- Carries a robot arm and the deck plate on top of a mobile base; its edge is in view.
- Datum: frame centre, x right, y forward, mm.
- Below: eight spacers, 15 across, at (±96, ±175), (±175, ±96), clamped by M6 screws from above.
- Above: a 6.35 deck plate, and a rim that follows the base's outline, 480 across the sides with corners R135 about (±93, ±93).
- Arm foot, on the deck: 144 square at (0, 150), M6 × 25 screws on 100 × 100 through 8 mm of foot and the deck; two 6 mm dowels at (±58, 150), pressed in here.
- Arm load: 50 N·m of tilt and 100 N of weight.
- Keep open: cables at (−42, −10), 26 across; screw heads under the deck at (164, −25), (145, −9).
- 60 a year.

The tilt of the arm must get from its foot to the spacers, and the rest of the deck carries little. So this is a frame, laser-cut from 12.7 mm 6061-T6, tapped and reamed, with an open middle for cables and screw heads.

A rib 32 mm wide crosses at y 96, between two spacers. The front beyond y 159 is solid, and a pad 144 mm wide joins the two under the foot. Taken between the spacer lines, 79 mm apart, 50 N·m is 633 N. The rib alone, at the pad's edge, then sees 316 N × 103 mm over 860 mm³, or 38 MPa, far below what 6061-T6 bears.

The foot's screws have 25 − 8 − 6.35 = 10.7 mm left for thread, which the thickness holds.

At the rear another solid band and two short tabs reach the remaining spacers. A ring 27 mm wide ties it all together and supports the rim.

The part in CadQuery (millimetres):

```python
"""Deck frame. The dark edge under the rim, with the ribs and the pad that carry the arm."""

import math
import cadquery as cq

HALF = 240  # deck rim, centre to side; every other outline is an offset of this one
CORNER_AT, CORNER_R = 93, 135
FRAME_W, RIB_W = 27, 32
FRAME_T = 12.7
POST_NEAR, POST_FAR = 96, 175
J1_Y = 150
FOOT = 144
FOOT_BOLTS = 100
FOOT_DOWELS = 116
CLEAR = {2: 2.4, 2.5: 2.9, 3: 3.4, 4: 4.5, 5: 5.5, 6: 6.6}


def sin(angle):
    return math.sin(math.radians(angle))


def cos(angle):
    return math.cos(math.radians(angle))


def corners(dx, dy, at=(0, 0)):
    return sorted({(at[0] + sx * dx / 2, at[1] + sy * dy / 2) for sx in (-1, 1) for sy in (-1, 1)})


SIDE_AT = ((HALF - CORNER_R) ** 2 - 2 * CORNER_AT ** 2) / (2 * (CORNER_AT - HALF + CORNER_R))  # the bowed sides' centres lie this far beyond the middle
POSTS = corners(2 * POST_NEAR, 2 * POST_FAR) + corners(2 * POST_FAR, 2 * POST_NEAR)
FOOT_SCREWS, FOOT_PINS = corners(FOOT_BOLTS, FOOT_BOLTS, (0, J1_Y)), corners(FOOT_DOWELS, 0, (0, J1_Y))


def plan(offset):
    """The base's outline, moved outward by offset: four bowed sides and four round corners."""
    r, angle = CORNER_R + offset, math.degrees(math.atan2(CORNER_AT, CORNER_AT + SIDE_AT))
    u, v, w = CORNER_AT + r * cos(angle), CORNER_AT + r * sin(angle), CORNER_AT + r * cos(45)
    side = HALF + offset
    return (
        cq.Workplane("XY")
        .moveTo(u, -v)
        .threePointArc((side, 0), (u, v))
        .threePointArc((w, w), (v, u))
        .threePointArc((0, side), (-v, u))
        .threePointArc((-w, w), (-u, v))
        .threePointArc((-side, 0), (-u, -v))
        .threePointArc((-w, -w), (-v, -u))
        .threePointArc((0, -side), (v, -u))
        .threePointArc((w, -w), (u, -v))
        .close()
    )


ribs = (
    cq.Workplane("XY")
    .pushPoints([(0, -HALF), (0, HALF)])
    .rect(2 * HALF, 2 * (HALF - POST_FAR) + RIB_W)
    .extrude(FRAME_T)
    .moveTo(0, POST_NEAR)
    .rect(2 * HALF, RIB_W)
    .extrude(FRAME_T)
    .moveTo(0, J1_Y)
    .rect(FOOT, FOOT_BOLTS)
    .extrude(FRAME_T)
    .pushPoints(corners(2 * POST_FAR + 40, 0, (0, -POST_NEAR)))
    .slot2D(40 + RIB_W, RIB_W)
    .extrude(FRAME_T)
)

openings = plan(-FRAME_W).extrude(FRAME_T).cut(ribs)

frame = (
    plan(0)
    .extrude(FRAME_T)
    .cut(openings)
    .faces(">Z")
    .workplane(origin=(0, 0, FRAME_T))
    .pushPoints(POSTS)
    .hole(CLEAR[6])
    .pushPoints(FOOT_SCREWS + FOOT_PINS)
    .hole(6)
)

result = frame
```
